At a robot's shoulder, a 30 mm cable conduit has to cross a bolted steel plate without touching the screw heads. This part carries the conduit there.

Datum: shoulder axis and the plate's outer face; x runs along the arm.

- The plate has six M14 cap screws on an 84 mm circle, the first on x. Their heads are 21 mm across and 14 mm high.
- The plate can be tapped M5 on its strip x = ±23, out to y = ±75.
- The conduit runs along x at y = 0. Its top must stay under 58 mm.
- It is held by a P-clip with one M5 screw, 24 mm beside the conduit's axis and 18 mm below it.
- A grease plug at (-47, 27) must stay within reach.
- The load is only the conduit's own pull as the arm moves.
- Make 300 a year.

Nothing heavy rests here, so 2 mm DC01 sheet is enough. It is laser-cut and bent four times to a hat shape, which needs no tooling of its own.

The top stands 24 mm above the plate. That leaves 22 mm inside for the 14 mm heads and puts the conduit's axis at 42 mm, its top at 57 mm. The legs' inner faces are 51 mm from the middle. The nearest heads reach 47 mm, so they clear.

The strip is 46 mm wide, as wide as the plate's own strip, and leaves the grease plug open beside it. Each foot takes one M5 screw at y = ±64.

The sheet is too thin for a good M5 thread. The clip's hole at y = 24 is therefore 6.4 mm, for a self-clinching nut pressed in from below.

The model, in CadQuery:

```python
"""Conduit bridge."""

import cadquery as cq

CLEAR = {3: 3.4, 4: 4.5, 5: 5.5, 6: 6.6, 8: 9, 10: 11, 14: 15.5}
CLINCH = {3: (4.2, 6.3, 1.5), 4: (5.4, 7.9, 2), 5: (6.4, 8.7, 2)}  # self-clinching nuts: the sheet's hole, the body's diameter and height
SHEET, BEND_R = 2, 2
BRIDGE_SCREWS = [(0, -64), (0, 64)]
BRIDGE_W, BRIDGE_H, BRIDGE_CLIP = 46, 24, (0, 24)
BRIDGE_END = 71  # from the middle to the end of each foot
LEG_IN, LEG_OUT = 52 - SHEET / 2, 52 + SHEET / 2  # the two sides of each leg

INSIDE_BENDS = [(LEG_OUT, SHEET), (LEG_IN, BRIDGE_H - SHEET)]
OUTSIDE_BENDS = [(LEG_IN, 0), (LEG_OUT, BRIDGE_H)]


def at_bends(bends):
    """A filter for the edges at the given (y, z) corners, on both legs."""
    return lambda e: any(
        abs(abs(e.Center().y) - y) < 0.01 and abs(e.Center().z - z) < 0.01
        for y, z in bends
    )


bridge = (
    cq.Workplane("YZ")
    .polyline([
        (-BRIDGE_END, 0),
        (-LEG_IN, 0),
        (-LEG_IN, BRIDGE_H - SHEET),
        (LEG_IN, BRIDGE_H - SHEET),
        (LEG_IN, 0),
        (BRIDGE_END, 0),
        (BRIDGE_END, SHEET),
        (LEG_OUT, SHEET),
        (LEG_OUT, BRIDGE_H),
        (-LEG_OUT, BRIDGE_H),
        (-LEG_OUT, SHEET),
        (-BRIDGE_END, SHEET),
    ])
    .close()
    .extrude(BRIDGE_W / 2, both=True)
)
bridge = bridge.edges("|X").filter(at_bends(INSIDE_BENDS)).fillet(BEND_R)
bridge = bridge.edges("|X").filter(at_bends(OUTSIDE_BENDS)).fillet(BEND_R + SHEET)

top = cq.Workplane("XY", origin=(0, 0, BRIDGE_H))
bridge = bridge.copyWorkplane(top).pushPoints(BRIDGE_SCREWS).hole(CLEAR[5])
bridge = bridge.copyWorkplane(top).pushPoints([BRIDGE_CLIP]).hole(CLINCH[5][0])

result = bridge
```
